A leg crankshaft in a walking robot is a hexagon bar with a round journal at each end. Wheels slide onto the hexagon, and something must keep them from sliding off into the bearings.

From the end of the hexagon, outward:
- Journal: 5.99 mm diameter.
- Bearing face: at 1.3 mm. Inner ring 6 x 8.2 mm; the outer ring, with a flange of 15 mm, lies flush with it and stands still.
- The wheels' hexagon holes are 8.05 mm across flats, 9.3 mm over corners, and end flush with the bar or up to 0.2 mm inside its end.
- The shaft needs about 0.2 mm of end float at each bearing.
- Sideways push: up to 34 N. Speed: up to 500 rpm.
- Each robot has four crankshafts, so eight pieces a year.

Two neighbours want opposite things. The wheels need a stop wider than their 9.3 mm holes, while the bearing may be touched only within 8.2 mm. So the collar has a step.

Its disc is 12 mm across and 0.6 mm thick, and overlaps the corners of the hexagon hole by 1.35 mm. Its nose is 8 mm across and 0.5 mm high. It meets only the inner ring, and holds the disc 0.5 mm away from the ring that stands still. The whole is 1.1 mm long, which leaves 0.2 mm of float in the 1.3 mm gap.

The bore is 6.05 mm, an easy slide on the journal. A push of 34 N on the nose's 21 mm2 is only 1.6 MPa, so 7075 serves well. Nose, bore and disc are turned in one chucking, and the collar is parted off.

The part in CadQuery (millimetres):

```python
"""Crank collar. It lies on the end of the hexagon at z = 0, and its nose faces the bearing."""

import cadquery as cq

CRANK_BEARING = (6, 13, 5, 15, 1.1, 8.2)  # F686ZZ
SMALL_NOSE_D = 8
HEX_PLAY = 0.05
COLLAR_D = 12
COLLAR_T = 1.1
COLLAR_NOSE = 0.5

collar = (
    cq.Workplane("XY")
    .circle(COLLAR_D / 2)
    .extrude(COLLAR_T - COLLAR_NOSE)
    .union(cq.Workplane("XY").circle(SMALL_NOSE_D / 2).extrude(COLLAR_T))
    .cut(cq.Workplane("XY").circle((CRANK_BEARING[0] + HEX_PLAY) / 2).extrude(COLLAR_T))
)

result = collar
```
